1,200 a year, four to a drone: the shaft on which a flooded thruster's rotor turns at 3,600 rpm.

Heights are along the axis from the motor's seat. Two water-lubricated polymer bushes, 5.05 bore once pressed in, stand from −1 to 4 and from 22 to 27. The rotor's aluminium bell has a plain bore of 5.00 from 27.1 to 35 and must stay on the shaft for good.

Below the lower bush comes a washer, 5.3 bore and 1 thick, then a DIN 6799 size 4 clip, 0.7 thick. The clip's upper face belongs at −2.2. These hold the rotor in when the propeller pulls away from the seat, with up to 45 N. Torque passes from magnets to propeller through the bell, not through the shaft.

The shaft runs in sea water and sand, without grease.

With no torque to carry, the shaft only has to run true, resist sea water and hold 45 N along its axis. Stainless steel 316 does this. It is turned, ground for the bushes and passivated.

The running length is 4.96 across, which leaves 0.09 of play for a water film. From 27.5 up the diameter is 5.03, a press fit of 0.03 in the bell. The step lies above the upper bush, so the larger end never enters it.

The clip's groove is 4 across and 0.75 wide, with its upper edge at −2.2. Its shoulder has π/4 x (4.96² − 4²) = 6.8 mm². The clip is open on one side and bears on only part of this; even on half of it, 45 N presses with 13 MPa, and 316 yields at about 200. Another 1.45 mm of shaft beyond the groove backs the clip.

A short taper below 27.5 starts the press fit. Both ends have 0.3 chamfers; the lower one passes the bushes unscratched. Overall length is 39.4.

The model, in FreeCAD:

```python
"""Motor shaft."""

import FreeCAD as App
import Part
from FreeCAD import Vector

SHAFT_D = 4.96
SHAFT_Z = (-4.4, 35)
CLIP_Z = -2.9
BELL_Z = 27.1
Y = Vector(0, 1, 0)
Z = Vector(0, 0, 1)


def turned(*points):
    """An outline of (radius, height) turned about the Z axis."""
    outline = [Y * radius + Z * height for radius, height in points]
    face = Part.Face(Part.makePolygon(outline + outline[:1]))
    return face.revolve(Vector(0, 0, 0), Z, 360)


SHAFT_SEAT_D, SHAFT_CHAMFER, CLIP_GROOVE = 5.03, 0.3, (4, CLIP_Z - 0.05, CLIP_Z + 0.7)  # DIN 6799 4

r, seat, (z0, z1), (groove, g0, g1), c = SHAFT_D / 2, SHAFT_SEAT_D / 2, SHAFT_Z, CLIP_GROOVE, SHAFT_CHAMFER
shaft = turned(
    (0, z0),
    (r - c, z0),
    (r, z0 + c),
    (r, g0),
    (groove / 2, g0),
    (groove / 2, g1),
    (r, g1),
    (r, BELL_Z),
    (seat, BELL_Z + 0.4),
    (seat, z1 - c),
    (seat - c, z1),
    (0, z1),
)

result = shaft
Part.show(result)
```
